This is the fixed foot of a six-axis welding arm. Datum: the swing axis on the mounting face, x forward, z up.

Below: four M16 on a 260 mm square; pins of 16 and 12 mm at x 132, y ∓100. Inside: the swing reducer's carrier, 150 mm pilot, stands at z 107 on nine M10 on a 118 mm circle, screwed from below; above it the turning parts reach radius 134. A cable tube with a 56 mm seat passes through the middle. The turret's underside sweeps at z 177. Its stop pin, 38 mm over its rubber, hangs to z 139 at radius 196, straight ahead at swing zero, and must be stopped just past 170° each way. At x −255 a connector panel of 216 × 127 mm closes the rear on six M5, at y 0 and ±100, z 11 and 124. A 620 mm cable loop needs the room under the reducer. It lies on a plastic pan, 289 mm across, which closes the foot from below with four ears and four M4 on a 289 mm circle; its floor and screw heads need 6 mm above the mounting face. The carrier takes its grease from below at radius 68, 100° from x. A 6 mm gauge pin through the turret finds swing zero at radius 151, 66° from x. The foot also takes an M8 earth bolt.

Loads: 1500 N m tilting in work; in a runaway 7 kN m, or 50 kN on the stop. Stiffness counts, weight hardly. 2,000 a year.

Since weight is free here and stiffness is not, I choose grey iron. A drum, a rear box and a deck between two rooms can't be milled sensibly, and sand casting forms the lower room with a single core.

The drum is 298 mm across and 175 high, which leaves 2 mm under the turret. Its wall is 8 mm below the deck. The deck is 22 mm thick under the carrier: 1500 N m pulls the worst of nine bolts with 4 × 1500 / (9 × 0.118) = 5.7 kN. A runaway pulls it with 26 kN, which is to be tested. The tube's seat is recessed from below, so the cable loop gets more height to bend.

The foot is a 300 mm square, 18 thick. The box runs back to the panel and shares the core. On its roof a solid rib, 24 mm wide, rises to z 156, so the stop pin overlaps it by 17 mm. Iron left standing under the roof carries the rib.

The bolt holes are drilled first and hold the casting on the mill.

The part in build123d (millimetres):

```python
"""Base."""

import math
from collections import namedtuple
from build123d import *

UP = (0, 0, 1)
DOWN = (0, 0, -1)
FRONT = (1, 0, 0)
REAR = (-1, 0, 0)
LEFT = (0, 1, 0)
Holes = namedtuple("Holes", "name out at d depth tapped blind seat", defaults=(False, False, None))
Bore = namedtuple("Bore", "name out at steps fits", defaults=((),))
Ring = namedtuple("Ring", "bore outside width")


def polar(radius, angle, centre=(0, 0)):
    return centre[0] + radius * math.cos(math.radians(angle)), centre[1] + radius * math.sin(math.radians(angle))


def circle_of(count, diameter, start=0, centre=(0, 0)):
    return [polar(diameter / 2, start + 360 * k / count, centre) for k in range(count)]


def corners(length, width, centre=(0, 0)):
    return [(centre[0] + u * length / 2, centre[1] + v * width / 2) for u, v in ((1, -1), (1, 1), (-1, 1), (-1, -1))]


def oblong(x0, x1, y0, y1, r):
    """An outline is a list of circles (x, y, radius), anticlockwise, joined by tangents; a negative radius is hollow."""
    return [(x1 - r, y0 + r, r), (x1 - r, y1 - r, r), (x0 + r, y1 - r, r), (x0 + r, y0 + r, r)]


def at_x(x, points):
    return [(x, y, z) for y, z in points]


def at_z(z, points):
    return [(x, y, z) for x, y in points]


DRAFT = 2
LEAD_IN = 0.5
H7 = 0.02  # seats over 100 lie in the middle of H7; they are milled round to a probed size, not bored
GAS_THREAD = 16.662  # G 3/8
PITCH = {3: 0.5, 4: 0.7, 5: 0.8, 6: 1, 8: 1.25, 10: 1.5, 12: 1.75, 16: 2, GAS_THREAD: 1.337}
CLEAR = {3: 3.4, 4: 4.5, 5: 5.5, 6: 6.6, 8: 9, 10: 11, 12: 13.5, 16: 18}


def milled(d):
    return d + H7 * (d > 100)


Cycloid = namedtuple("Cycloid", "ratio flange body carrier length case_pcd case_screw out_pcd out_screw out_count")
S_GEAR = Cycloid(31.54, 222, 182, 150, 68, 204, 10, 118, 10, 9)
SEAL_55 = Ring(55, 72, 8)
DOG_LEVER = 21
FOOT, FOOT_T, FOOT_HOLES = 300, 18, 260
DRUM_R, DRUM_H, BASE_WALL = 149, 175, 8
BOX_BACK, BOX_W, BOX_H = -255, 226, 135
DECK_UNDER, DECK_TOP = 85, 107  # the deck carries the whole arm's tilting moment
TUBE_SEAT, TUBE_RECESS_D = 95, 80  # the cable tube's collar is sunk into the deck, which leaves the cable loop room to bend
WINDOW = oblong(-92, 92, 20, 114, 10)
PANEL_SCREWS = [(y, z) for y in (-100, 0, 100) for z in (11, 124)]
S_STOP_R = 196
S_STOP_RIB = oblong(-S_STOP_R - 32, -DRUM_R + 7, -12, 12, 6)
S_ZERO, S_GREASE_ANGLE, S_GREASE_WAY = polar(151, 66), 100, 68
S_GREASE_RIB = [(*polar(r, S_GREASE_ANGLE), 10) for r in (88, 135)]  # leaves 5 of iron over the grease way
BASE_BOLTS = Holes("foot bolts", UP, at_z(FOOT_T - 1, corners(FOOT_HOLES, FOOT_HOLES)), CLEAR[16], FOOT_T - 1, seat=(32, 2))
S_CARRIER_BOLTS = Holes("S carrier bolts", DOWN, at_z(DECK_UNDER, circle_of(S_GEAR.out_count, S_GEAR.out_pcd)), CLEAR[10], DECK_TOP - DECK_UNDER)
PANEL_THREADS = Holes("panel threads", REAR, at_x(BOX_BACK, PANEL_SCREWS), 5, 9, True, True)
BASE_DOWELS = [Holes("locating hole", DOWN, [(132, y, 0)], d, FOOT_T) for y, d in ((-100, 16), (100, 12))]
EARTH_BOLT = Holes("earth thread", UP, [(-98, 135, FOOT_T - 1)], 8, FOOT_T - 1, True, seat=(18, 2))  # for the cell's second earth lead
S_GREASE = Holes("S grease inlet", (*polar(1, S_GREASE_ANGLE), 0), at_z(101, [polar(DRUM_R - 1.7, S_GREASE_ANGLE)]), 8, 9, True)  # under the reducer; the outlet is over it
S_GREASE_WAYS = [
    S_GREASE._replace(name="S grease way", d=6, depth=DRUM_R - S_GREASE_WAY, tapped=False, blind=True),
    Holes("S grease way", UP, at_z(DECK_TOP, [polar(S_GREASE_WAY, S_GREASE_ANGLE)]), 4, 6, blind=True),
]
PAN_SEAT = 6.5
PAN_D = 289
PAN_EAR = 18
PAN_THREADS = Holes("pan threads", DOWN, at_z(PAN_SEAT, circle_of(4, 289, 45)), 4, 9, True, True)
PAN_BOSS_R, PAN_BOSS_TOP = 9, 22  # over the two rear threads, which lie under the box
PAN_LEDGE_R, PAN_LEDGE_T = 153, 6  # carries the pan's seat across the floor of the box
PAN_CUTS = [Bore("pan recess", DOWN, (0, 0, 0), [(PAN_D + 1, PAN_SEAT)]), *(Bore("recess for an ear", DOWN, (x, y, 0), [(PAN_EAR + 2, PAN_SEAT)]) for x, y, _ in PAN_THREADS.at), PAN_THREADS]
BASE_CUTS = [
    Bore("S carrier seat", UP, (0, 0, DECK_TOP + 3), [(milled(S_GEAR.carrier), 3), (SEAL_55.bore + 1, DECK_TOP + 3 - TUBE_SEAT)], (milled(S_GEAR.carrier), SEAL_55.bore + 1)),
    Bore("bolt face and tube seat", DOWN, (0, 0, DECK_UNDER - 2), [(142, 2), (TUBE_RECESS_D, TUBE_SEAT - DECK_UNDER + 2)]),
    Holes("S zero locating hole", UP, at_z(DRUM_H - 2, [S_ZERO]), 6, 14, blind=True),
    BASE_BOLTS, S_CARRIER_BOLTS, PANEL_THREADS, *BASE_DOWELS, EARTH_BOLT, S_GREASE, *S_GREASE_WAYS, *PAN_CUTS,
]
DISC_UNDER = 177


def tangent_points(circles):
    """For each circle of an outline: where the tangent arrives, the middle of its arc, and where the next one leaves."""
    normals = []
    for (x0, y0, r0), (x1, y1, r1) in zip(circles, circles[1:] + circles[:1]):
        normals.append(math.degrees(math.atan2(y1 - y0, x1 - x0) - math.acos((r0 - r1) / math.hypot(x1 - x0, y1 - y0))))
    arcs = []
    for (x, y, r), arrive, leave in zip(circles, normals[-1:] + normals, normals):
        turn = (leave - arrive) % 360 if r > 0 else -((arrive - leave) % 360)
        arcs.append([polar(r, arrive + part * turn, (x, y)) for part in (0, 0.5, 1)])
    return arcs


def outline(circles, plane=Plane.XY, inset=0):
    """The face inside an outline of circles and tangents."""
    circles = [(x, y, r - inset) for x, y, r in circles]
    if len(circles) == 1:
        return plane * Face(Wire.make_circle(circles[0][2], Plane((*circles[0][:2], 0))))
    arcs, edges = tangent_points(circles), []
    for arc, following in zip(arcs, arcs[1:] + arcs[:1]):
        edges += [Edge.make_three_point_arc(*arc), Edge.make_line(arc[2], following[0])]
    return plane * Face(Wire(edges))


def polygon(points, plane=Plane.XY):
    return plane * Face(Wire.make_polygon(points))


def pad(circles, plane, start, end, widest=None, draft=DRAFT, edge=(0, 0), inset=0):
    """An outline raised from start to end over a plane, drafted away from the level "widest", with rounded edges at its ends."""
    widest = start if widest is None else widest
    levels = [start, widest, end] if min(start, end) < widest < max(start, end) else [start, end]
    solid = Solid.make_loft([outline(circles, plane.offset(h), inset + abs(h - widest) * math.tan(math.radians(draft))).outer_wire() for h in levels], ruled=True)
    for level, radius in zip((start, end), edge):
        if radius:
            solid = solid.fillet(radius, edges_on(solid, plane.offset(level)))
    return solid


def edges_on(shape, plane):
    return [e for e in shape.edges() if all(abs(plane.to_local_coords(e @ t).Z) < 1e-3 for t in (0, 0.5, 1))]


def frame(at, out, x=None):
    """The place whose z points along out."""
    return Plane(at, x_dir=x or (LEFT if abs(out[0]) == 1 else FRONT), z_dir=out).location


def spun(points):
    """A solid of revolution about z, from (radius, z) points."""
    points = [p for p, before in zip(points, points[-1:] + points) if math.dist(p, before) > 1e-6]
    return Solid.revolve(polygon(points, Plane.XZ), 360, Axis.Z)


def tap_drill(d):
    return round(20 * (d - PITCH[d])) / 20


def drilled_depth(holes):
    """A blind thread's core hole runs on for two and a half pitches."""
    return holes.depth + (2.5 * PITCH[holes.d] if holes.tapped and holes.blind else 0)


def hole_tool(holes):
    r, core = holes.d / 2, (tap_drill(holes.d) if holes.tapped else holes.d) / 2
    top = [(0, holes.seat[1]), (holes.seat[0] / 2, holes.seat[1]), (holes.seat[0] / 2, 0), (r, 0)] if holes.seat else [(0, 0.5), (r, 0.5)]
    floor = -drilled_depth(holes)
    end = [(core, -holes.depth), (core, floor), (0, floor - core * math.tan(math.radians(31 if any(word in holes.name for word in ("dowel", "head room", "S grease")) else 20)))] if holes.blind else [(0, floor)]
    return spun([*top, (r, -holes.depth), *end])


def bore_tool(bore):
    points, level = [], 0
    for d, depth in bore.steps:
        points += [(d / 2 + LEAD_IN, level), (d / 2, level - LEAD_IN)] if d in bore.fits else [(d / 2, level)]
        points.append((d / 2, level := -depth))
    return spun([(0, 0.5), (points[0][0], 0.5), *points, (0, level)])


def machine(cuts):
    """Cuts bores and holes in the part that is being built."""
    for cut in cuts:
        if isinstance(cut, Bore):
            add(frame(cut.at, cut.out) * bore_tool(cut), mode=Mode.SUBTRACT)
    if holes := [frame(at, cut.out) * tool for cut in cuts if isinstance(cut, Holes) for tool in [hole_tool(cut)] for at in cut.at]:
        add(holes, mode=Mode.SUBTRACT)


def block(x0, x1, y0, y1, z0, z1):
    return Solid.make_box(abs(x1 - x0), abs(y1 - y0), abs(z1 - z0), Plane((min(x0, x1), min(y0, y1), min(z0, z1))))


def base_form(stock=0):
    with BuildPart() as form:
        add(pad([(0, 0, DRUM_R)], Plane.XY, 0, DRUM_H, draft=1, edge=(0, 2)))
        add(pad(oblong(BOX_BACK - 4.5, -60, -BOX_W / 2, BOX_W / 2, 10), Plane.XY, -stock, BOX_H, draft=1, edge=(0, 4)))
        add(pad(oblong(-FOOT / 2, FOOT / 2, -FOOT / 2, FOOT / 2, 20), Plane.XY, -stock, FOOT_T, edge=(0, 0.5), inset=-stock / 30))
        add(pad(S_STOP_RIB, Plane.XY, BOX_H - 1, DISC_UNDER - DOG_LEVER, draft=1.5, edge=(0, 3)))
        add(pad(S_STOP_RIB, Plane.XY, BOX_H - 1, BOX_H + 2.5, draft=40, inset=-3.5))
        add(pad([(*S_ZERO, 10.5)], Plane.XY, FOOT_T - 1, DRUM_H - 2, draft=1, edge=(0, 1)))
        if not stock:
            add(block(BOX_BACK - 10, BOX_BACK, -BOX_W, BOX_W, -1, DRUM_H), mode=Mode.SUBTRACT)
        add(pad([(0, 0, DRUM_R - BASE_WALL - 3)], Plane.XY, DRUM_H + 1, DECK_TOP - 2, edge=(0, 6)), mode=Mode.SUBTRACT)
        add(pad(S_GREASE_RIB, Plane.XY, DECK_TOP - 3, DECK_TOP + 2, draft=20))
        add(pad([(0, 0, S_GEAR.carrier / 2 + 12)], Plane.XY, DECK_TOP - 3, DECK_TOP + 3 + stock, draft=10))
    return form.part


def base_room():
    with BuildPart() as room:
        add(pad(oblong(BOX_BACK + 15, -60, BASE_WALL - BOX_W / 2, BOX_W / 2 - BASE_WALL, 12), Plane.XY, BASE_WALL, BOX_H - BASE_WALL, draft=1, edge=(5, 5)))
        add(pad([(0, 0, DRUM_R - 3)], Plane.XY, DRUM_H, DECK_UNDER - 2, draft=1), mode=Mode.SUBTRACT)
        add(pad(oblong(-S_STOP_R - 10, -S_STOP_R + 10, -BOX_W / 2, BOX_W / 2, 6), Plane.XY, BOX_H, BOX_H - 36, draft=2, edge=(0, 3)), mode=Mode.SUBTRACT)  # carries the stop rib
        add(pad([(0, 0, PAN_LEDGE_R)], Plane.XY, 0, PAN_SEAT + PAN_LEDGE_T, edge=(0, 3)), mode=Mode.SUBTRACT)
        add([pad([(x, y, PAN_BOSS_R)], Plane.XY, 0, PAN_BOSS_TOP, edge=(0, 3)) for x, y, _ in PAN_THREADS.at if x < 0], mode=Mode.SUBTRACT)
        add(pad([(0, 0, DRUM_R - BASE_WALL)], Plane.XY, -10, DECK_UNDER - 2, draft=1, edge=(0, 6)))
        add(pad(WINDOW, Plane.YZ, BOX_BACK - 10, BOX_BACK + 25, draft=0))
    return room.part


with BuildPart() as base:
    add(base_form())
    add(base_room(), mode=Mode.SUBTRACT)
    machine(BASE_CUTS)

result = base.part
```
